Between a robot's tool flange and a welding torch's support there must be an adapter, 400 a year. The flange's face is the datum: it has a 50 mm bore, six M4 threads on a 60 mm circle with the first level at the left, seen from behind the flange, and a 4 mm pin hole on the same circle, 75° up from there. A cable end 30 mm across turns freely inside and widens to 34 mm beyond 22 mm in front. The torch's support is a flat bar whose top lies 32 mm below the axis. It brings two M5 screws 11 mm in front of the face, 7 mm either side of centre, and two 4 mm dowels on the centreline at 5.5 and 18 mm. A 4 kg load centred 100 mm out acts with up to 3 g, and the torch must return to its place after removal.

The flange is round and the bar is flat, so the hub is a turned ring with one flat. It is 72 mm across and 22 mm thick, which ends it where the cable end widens. The 40 mm bore leaves 5 mm round the turning cable end.

A spigot 3 mm long enters the flange's 50 mm bore and centres the hub. One pressed pin on the 60 mm circle clocks it, so the torch returns to the same angle. Six M4 screws pass right through.

The flat lies 32 mm below the axis and carries the M5 threads and both dowel holes. The load tips the bar with 120 N × 0.089 m ≈ 11 N m. Over the 10 mm or so from the screws to the bar's rear edge, and with the load itself, that pulls about 1.2 kN on the two screws together, which threads 9 mm deep in 6061 hold easily. Aluminium saves payload for the torch.

The part in build123d (millimetres):

```python
"""Torch hub. X points out of the flange, whose face lies at x = 100; Y points to the left, seen from behind the flange, and Z up."""

import math
from dataclasses import dataclass, replace
from build123d import *

FLANGE_X = 100
PLAY = 0.05  # comes off a spigot's diameter
TIGHT = 0.02
LEAD_IN = 0.5
COARSE = {3: 0.5, 4: 0.7, 5: 0.8, 6: 1, 8: 1.25, 10: 1.5, 12: 1.75}
TAP_DRILL = {3: 2.5, 4: 3.3, 5: 4.2, 6: 5, 8: 6.8, 10: 8.5, 12: 10.2}
CLEARANCE = {3: 3.4, 4: 4.5, 5: 5.5, 6: 6.6, 8: 9, 10: 11, 12: 13.5, 16: 18}
DOWEL_LENGTH = {4: 10, 8: 20}  # ISO 2338
DRILL_POINT = 140
ORIGIN = (0, 0)
WAYS = {"+x": (1, 0, 0), "-x": (-1, 0, 0), "+y": (0, 1, 0), "-y": (0, -1, 0), "+z": (0, 0, 1), "-z": (0, 0, -1)}


def spot(axis, h, u=0, v=0):
    """The point at h along an axis; (u, v) are the two other coordinates, in the order X, Y, Z."""
    return Vector({"x": (h, u, v), "y": (u, h, v), "z": (u, v, h)}[axis])


def level(axis, h):
    """The sketch plane across an axis at h, with the coordinates (u, v)."""
    return {"x": Plane.YZ.offset(h), "y": Plane.XZ.offset(-h), "z": Plane.XY.offset(h)}[axis]


def seat(way, h, at=ORIGIN):
    """The place of a piece whose own z points along way."""
    return Plane(spot(way[1], h, *at), x_dir=(0, 1, 0) if way[1] == "x" else (1, 0, 0), z_dir=WAYS[way]).location


def polar(radius, angle, at=ORIGIN):
    return at[0] + radius * math.cos(math.radians(angle)), at[1] + radius * math.sin(math.radians(angle))


def bolt_circle(diameter, count, start=0, at=ORIGIN):
    return [polar(diameter / 2, start + 360 * k / count, at) for k in range(count)]


def section(points):
    """The face inside a polygon of points (x, y); a third number rounds that corner."""
    face = Face(Wire.make_polygon([p[:2] for p in points]))
    for x, y, radius in (p for p in points if len(p) > 2):
        face = face.fillet_2d(radius, [face.vertices().sort_by_distance((x, y, 0))[0]])
    return face


def turned(axis, profile, at=ORIGIN):
    """A profile of points (diameter, h), revolved about a line along the axis."""
    return seat("+" + axis, 0, at) * Solid.revolve(Plane.XZ * section([(p[0] / 2, *p[1:]) for p in profile]), 360, Axis.Z)


def chamfered(profile, first=LEAD_IN, last=LEAD_IN, way=1):
    """A profile of (diameter, h) with its two end corners broken; way is -1 for a bore."""
    (d0, h0), (d1, h1), step = profile[0], profile[-1], math.copysign(1, profile[-1][1] - profile[0][1])
    start = [(d0 - 2 * way * first, h0), (d0, h0 + step * first)] if first else profile[:1]
    end = [(d1, h1 - step * last), (d1 - 2 * way * last, h1)] if last else profile[-1:]
    return start + profile[1:-1] + end


@dataclass(frozen=True)
class Holes:
    """Like holes whose mouths lie at h and look along way; swing turns them about the origin, so that they stand square on a round wall."""
    way: str
    h: float
    points: list
    d: float
    depth: float
    tapped: bool = False
    through: bool = False
    pitch: float = 0
    point: float = DRILL_POINT
    swing: tuple = (0, 0, 0)

    @property
    def lead(self):
        return self.pitch or COARSE[self.d]

    @property
    def drill(self):
        return (self.d - self.pitch if self.pitch else TAP_DRILL[self.d]) if self.tapped else self.d

    @property
    def drilled(self):
        return self.depth + (2 * self.lead if self.tapped and not self.through else 0)

    def places(self, lift=0):
        return [Rot(*self.swing) * seat(self.way, self.h, p) * Pos(0, 0, lift) for p in self.points]

    def threads(self):
        return [{"male": False, "d": self.d, "pitch": self.lead, "from": list(a.position), "to": list(b.position)} for a, b in zip(self.places(), self.places(-self.depth))]


def tapped(way, h, points, size, depth, through=False, pitch=0):
    return Holes(way, h, points, size, depth, True, through, pitch)


def clear(way, h, points, size, depth):
    return Holes(way, h, points, CLEARANCE[size], depth, through=True)


def doweled(way, h, points, size, press=0):
    """Reamed holes that each take half of a dowel."""
    return Holes(way, h, points, size - press, DOWEL_LENGTH[size] / 2 + 2)


def drill(*patterns):
    """Takes the holes out of the part that is being built; blind ones end in the drill's point."""
    for holes in patterns:
        tip = holes.drilled + holes.drill / 2 / math.tan(math.radians(holes.point / 2))
        floor = [(0, -holes.depth)] if holes.through else [(holes.drill, -holes.depth), (holes.drill, -holes.drilled)] * holes.tapped + [(0, -tip)]
        with Locations(*holes.places()):
            add(turned("z", [(0, 0), (holes.d, 0), (holes.d, -holes.depth), *floor]), mode=Mode.SUBTRACT)


TOOL_BORE = 50
TOOL_PCD = 60
TOOL_HOLES = tapped("+x", FLANGE_X, bolt_circle(TOOL_PCD, 6), 4, 10)  # tool face: six M4 and a 4 H7 pin hole
TOOL_PIN = doweled("+x", FLANGE_X, [polar(TOOL_PCD / 2, 75)], 4)
HOLDER_D, HOLDER_FRONT, HOLDER_BORE, HOLDER_FLAT = 72, 122, 40, -32
HOLDER_OUTSIDE = [(TOOL_BORE - PLAY, FLANGE_X - 3), (TOOL_BORE - PLAY, FLANGE_X), (HOLDER_D, FLANGE_X), (HOLDER_D, HOLDER_FRONT)]
HOLDER_CLEARANCE = clear("-x", FLANGE_X, TOOL_HOLES.points, 4, HOLDER_FRONT - FLANGE_X)
HOLDER_PIN = replace(TOOL_PIN, way="-x", d=TOOL_PIN.d - TIGHT)
HOLDER_HOLES = tapped("-z", HOLDER_FLAT, [((FLANGE_X + HOLDER_FRONT) / 2, y) for y in (-7, 7)], 5, 9)
HOLDER_DOWELS = doweled("-z", HOLDER_FLAT, [((FLANGE_X + HOLDER_FRONT) / 2 + x, 0) for x in (-5.5, 7)], 4, TIGHT)


def sleeve(axis, outside, inside=0):
    """A turned piece from its outer profile and its bore: a diameter, or a profile that runs back to the start."""
    if not isinstance(inside, list):
        inside = [(inside, outside[-1][1]), (inside, outside[0][1])]
    return turned(axis, outside + inside)


with BuildPart() as hub:
    add(sleeve("x", chamfered(HOLDER_OUTSIDE, last=1), HOLDER_BORE))
    split(bisect_by=level("z", HOLDER_FLAT))
    drill(HOLDER_CLEARANCE, HOLDER_PIN, HOLDER_HOLES, HOLDER_DOWELS)

result = hub.part
```
